We need the first gear of a hand-cranked drive, 30 a year. It sits on the handle's shaft and turns a 24-tooth gear at half the handle's speed. The mate is module 3, 20° pressure angle and 6 mm wide, at 54.3 mm centres.

Distances are from the machine's middle plane, outward along the shaft. The fixed frame ends at 16 mm. The mating teeth lie from 18.4 to 24.4 mm, and the handwheel's hub rests against this gear at 24.4 mm. The shaft is 12 mm across, with a flat 1.6 mm deep that runs from its outer end in to 18.4 mm and stops in a 45° shoulder. The flat lies 5° anticlockwise from a tooth's middle, seen from the frame.

The gear is fitted well before the shaft enters its bearing. Someone may force the handle to 0.15 N m. Used indoors.

Half speed into 24 teeth means 12 teeth here, with 0.3 mm of play in the centre distance. The pinion is printed in PLA, face down and hub up, which keeps the tooth loads within the layers.

Its 17 mm hub is 8 mm long over all. It runs from the handwheel at 24.4 mm to 16.4 mm, so it also serves as the thrust face, 0.4 mm off the frame. The bore carries a 6 mm flat and a 45° shoulder to match the shaft, which fixes place and angle. No glue trap is needed, since the glue sets before the shaft meets its bearing.

Three 9 mm spokes leave small windows, and the rim over them is 1.6 mm thick. That is the weakest section: 0.15/0.018 = 8.3 N at a tooth tip, 8.2 mm out and shared by two sides, puts 34 N mm on 2.6 mm³, about 13 MPa.

CAD program (CadQuery, mm):

```python
"""Handle pinion. Its outer face, 24.4 mm from the machine's middle plane, lies on z = 0, and z runs in toward the frame."""

import cadquery as cq
from math import acos, cos, degrees, pi, radians, sin, sqrt, tan

GLUE = 0.2  # a glued seat over its pin or tenon
LEAD = 0.4  # lead-in chamfer of bores and pins
SHAFT_D = 12
FLAT = 1.6  # depth of the flat
KEY_L = 6  # length of the flat in a hub
MODULE, PRESSURE_ANGLE, GEAR_T = 3, 20, 6
SMALL_TEETH = 12
REDUCTION_TEETH = 24
THINNING = 0.05  # off each tooth
SMALL_FLANK_H = 3  # of the involute above the pitch circle
DEDENDUM = 1.3 * MODULE
TIP_ROUND, ROOT_ROUND = 0.5, 1.3  # height of the rounded tip and root
SMALL_WEB = (8.5, 12.5, 3, 9)
SHAFT_HUB_D = 17
THRUST_BOSS_H = 2  # of the hub past the teeth, toward the frame
REDUCTION_SLOPE = 46  # of the line from the 24-tooth gear's shaft up to the handle's


def polar(radius, angle):
    return radius * cos(radians(angle)), radius * sin(radians(angle))


def meshed(angle, teeth, mate_teeth, toward_mate, near):
    """The angle of a tooth of the mating gear, the one closest to near."""
    pitch = 360 / mate_teeth
    tooth = toward_mate + 180 + pitch / 2 + (toward_mate - angle) * teeth / mate_teeth
    return tooth + pitch * round((near - tooth) / pitch)


REDUCTION_ANGLE = 62
HANDLE_ANGLE = -56
HANDLE_PINION_ANGLE = meshed(REDUCTION_ANGLE, REDUCTION_TEETH, SMALL_TEETH, REDUCTION_SLOPE, HANDLE_ANGLE)
FAR_GEAR_L = GEAR_T + THRUST_BOSS_H


def keyed(r, x, z):
    """The outline at height z of a round seat of radius r with a flat at x."""
    y = sqrt(r**2 - x**2)
    return cq.Workplane("XY", origin=(0, 0, z)).moveTo(x, y).threePointArc((-r, 0), (x, -y)).close().val()


def flat(d, z0, z1, play=0.0):
    """What fills the flat toward +x in a hub between two heights, with a shoulder beyond each."""
    x, rise = d / 2 - FLAT + play / 2, FLAT + 2 * LEAD
    low, high = z0 - play / 2, z1 + play / 2
    return (
        cq.Workplane("XZ")
        .polyline([(x, low), (x + rise, low - rise), (x + rise, high + rise), (x, high)])
        .close()
        .extrude(d, both=True)
    )


def hub_seat(d, length, flat_at=0.0, key_l=KEY_L):
    """A hub's bore from its outer face: the key, its shoulder and a round pilot."""
    r, x = (d + GLUE) / 2, d / 2 - FLAT + GLUE / 2
    pilot = (
        cq.Workplane("XZ")
        .polyline([(0, 0), (r, 0), (r, length - LEAD), (r + LEAD, length), (0, length)])
        .close()
        .revolve(360, (0, 0), (0, 1))
    )
    lead_in = cq.Solid.makeLoft([keyed(r + LEAD, x + LEAD, 0), keyed(r, x, LEAD)])
    return (
        pilot.cut(flat(d, 0, key_l, GLUE))
        .union(cq.Workplane(obj=lead_in))
        .rotate((0, 0, 0), (0, 0, 1), flat_at)
    )


def toothed(teeth):
    """The outline of involute teeth with round tips and roots; one tooth points along +x."""
    pitch_r, alpha = MODULE * teeth / 2, radians(PRESSURE_ANGLE)
    base_r, root_r = pitch_r * cos(alpha), pitch_r - DEDENDUM
    tip_r = pitch_r + SMALL_FLANK_H + TIP_ROUND
    thickness = MODULE * pi / 2 - THINNING

    def flank(r, middle, side):
        roll = acos(min(base_r / r, 1))
        return polar(r, middle + side * degrees(thickness / 2 / pitch_r + tan(alpha) - alpha - tan(roll) + roll))

    foot_r = root_r + ROOT_ROUND
    start_r = max(base_r, foot_r)
    radii = [start_r + (tip_r - TIP_ROUND - start_r) * share for share in (0, 0.1, 0.3, 0.6, 1)]
    wheel = cq.Workplane("XY").moveTo(*flank(foot_r, 0, -1))
    for middle in (360 * k / teeth for k in range(teeth)):
        wheel = (
            wheel.lineTo(*flank(start_r, middle, -1))
            .spline([flank(r, middle, -1) for r in radii[1:]], includeCurrent=True)
            .threePointArc(polar(tip_r, middle), flank(radii[-1], middle, 1))
            .spline([flank(r, middle, 1) for r in radii[-2::-1]], includeCurrent=True)
            .lineTo(*flank(foot_r, middle, 1))
            .threePointArc(polar(root_r, middle + 180 / teeth), flank(foot_r, middle + 360 / teeth, -1))
        )
    return wheel.close()


middle_r, rim_r, spokes, spoke_w = SMALL_WEB
seat = hub_seat(SHAFT_D, FAR_GEAR_L, HANDLE_ANGLE - HANDLE_PINION_ANGLE)

spoke_bars = cq.Workplane("XY").polarArray(rim_r, 0, 360, spokes).rect(rim_r, spoke_w).extrude(GEAR_T)
windows = cq.Workplane("XY").circle(rim_r).circle(middle_r).extrude(GEAR_T).cut(spoke_bars)
hub = cq.Workplane("XY").circle(SHAFT_HUB_D / 2).extrude(FAR_GEAR_L)

result = toothed(SMALL_TEETH).extrude(GEAR_T).cut(windows).union(hub).cut(seat)
```
